This part guides and seals the 25.4 mm rod where it leaves a hydraulic cylinder. The datum is the front face of the cylinder's head.

Behind it, the head has a 30.16 mm bore, free for 14 mm, with an O-ring groove centred 4.4 mm in. In front lies a 9.5 mm plate tapped 1 5/8-16 UN. From 18.1 mm out, a bracket with a 40 mm hole surrounds the gland.

It holds three bought seals: a u-cup, 25.4 x 31.75 x 4.8 mm, with a 1.2 mm back-up washer, and a double-lip wiper for the same diameters. Oil at 207 bar pushes it outward with 4.3 kN; the rod brings no side load. A mechanic must unscrew it forwards without moving the plate, once the bracket is off. Oil may be dirty and reach 100 °C. Quantity: 200 a year.

A bearing that rubs on a chromed rod should be the softer partner, so the gland is cast bearing bronze. Pilot, thread, bore and seal grooves are turned in one chucking and share an axis.

The pilot is 11 mm long and 0.04 mm under the head's bore. Its end is tapered to ease it past the O-ring. The rod runs in a 25.46 mm bore, and the long land, about 13 mm, lies on the oil side of the seals, where it is lubricated.

The u-cup and its washer, 6.0 mm together, share a 6.4 mm groove. The wiper's groove lies in front, with a 28 mm mouth for its scraping lip.

The thread is 6.5 mm long. Ahead of it the nose drops to 38.07 mm, so it passes the bracket's hole. Two crossed slots, 6.4 mm wide and 2.4 mm deep, leave four lugs on the front face for the wrench.

The model, in build123d:

```python
"""Gland."""

from math import radians, tan
from build123d import *

INCH = 25.4
EDGE = 0.4  # broken edges
LEAD = 0.5  # lead-in at bores, holes and spigots
ROD_D = 1 * INCH  # chromed cylinder bar as sold, 0.013 to 0.025 under this size
GLAND_D = 13 / 8 * INCH
RETAINER_T = 3 / 8 * INCH
GLAND_BORE = ROD_D + 0.06  # the rod's bar isn't cut to a fit, so the play lies in this bore
GLAND_NOSE_D, GLAND_NOSE_L = 38.07, 0.5 * INCH
GLAND_FRONT = RETAINER_T + GLAND_NOSE_L
GLAND_THREAD_L = 6.5
GLAND_RUN_OUT = 30  # degrees from the thread down to the nose
GLAND_SEAT_D = 19 / 16 * INCH  # the head's bore
GLAND_PILOT_D, GLAND_PILOT_L = GLAND_SEAT_D - 0.04, 11
GLAND_PILOT_LEAD = (0.6, 2.2)  # radial, axial
SEAL_GROOVE_D = 1.25 * INCH
SEAL_GROOVE = (2.8, 9.2)  # from the gland's shoulder
WIPER_GROOVE = (12.6, 17.6)
WIPER_MOUTH_D = 28
GLAND_CROWN_D, GLAND_LUG_D = 31, 37  # inside and outside the four wrench lugs
WRENCH_SLOT_W, WRENCH_SLOT_DEPTH = 6.4, 2.4
STUD_CHAMFER = 1.2
ON_BASE = (Align.CENTER, Align.CENTER, Align.MIN)


def outline(points, plane=Plane.XZ):
    """A closed sketch through the points; for a revolve they are (radius, height)."""
    with BuildSketch(plane) as sketch:
        with BuildLine():
            Polyline(*points, close=True)
        make_face()
    return sketch.sketch


bore, pilot, thread, nose, lug = GLAND_BORE / 2, GLAND_PILOT_D / 2, GLAND_D / 2, GLAND_NOSE_D / 2, GLAND_LUG_D / 2
crown_z = GLAND_FRONT - WRENCH_SLOT_DEPTH
outside = [(pilot - GLAND_PILOT_LEAD[0], -GLAND_PILOT_L), (pilot, GLAND_PILOT_LEAD[1] - GLAND_PILOT_L), (pilot, 0),
           (thread - STUD_CHAMFER, 0), (thread, STUD_CHAMFER), (thread, GLAND_THREAD_L),
           (nose, GLAND_THREAD_L + (thread - nose) / tan(radians(GLAND_RUN_OUT))), (nose, crown_z + lug - nose), (lug, crown_z),
           (lug, GLAND_FRONT - EDGE), (lug - EDGE, GLAND_FRONT)]
inside = [(GLAND_CROWN_D / 2, GLAND_FRONT), (GLAND_CROWN_D / 2, crown_z), (WIPER_MOUTH_D / 2, crown_z), (WIPER_MOUTH_D / 2, WIPER_GROOVE[1]),
          (bore, WIPER_GROOVE[1]), (bore, LEAD - GLAND_PILOT_L), (bore + LEAD, -GLAND_PILOT_L)]
with BuildPart() as gland:
    revolve(outline(outside + inside), Axis.Z)
    for start, end in (SEAL_GROOVE, WIPER_GROOVE):
        with Locations((0, 0, start)):
            Cylinder(SEAL_GROOVE_D / 2, end - start, align=ON_BASE, mode=Mode.SUBTRACT)
    with BuildSketch(Plane.XY.offset(crown_z)):
        Rectangle(GLAND_D, WRENCH_SLOT_W)
        Rectangle(WRENCH_SLOT_W, GLAND_D)
    extrude(amount=WRENCH_SLOT_DEPTH, mode=Mode.SUBTRACT)

result = gland.part
```
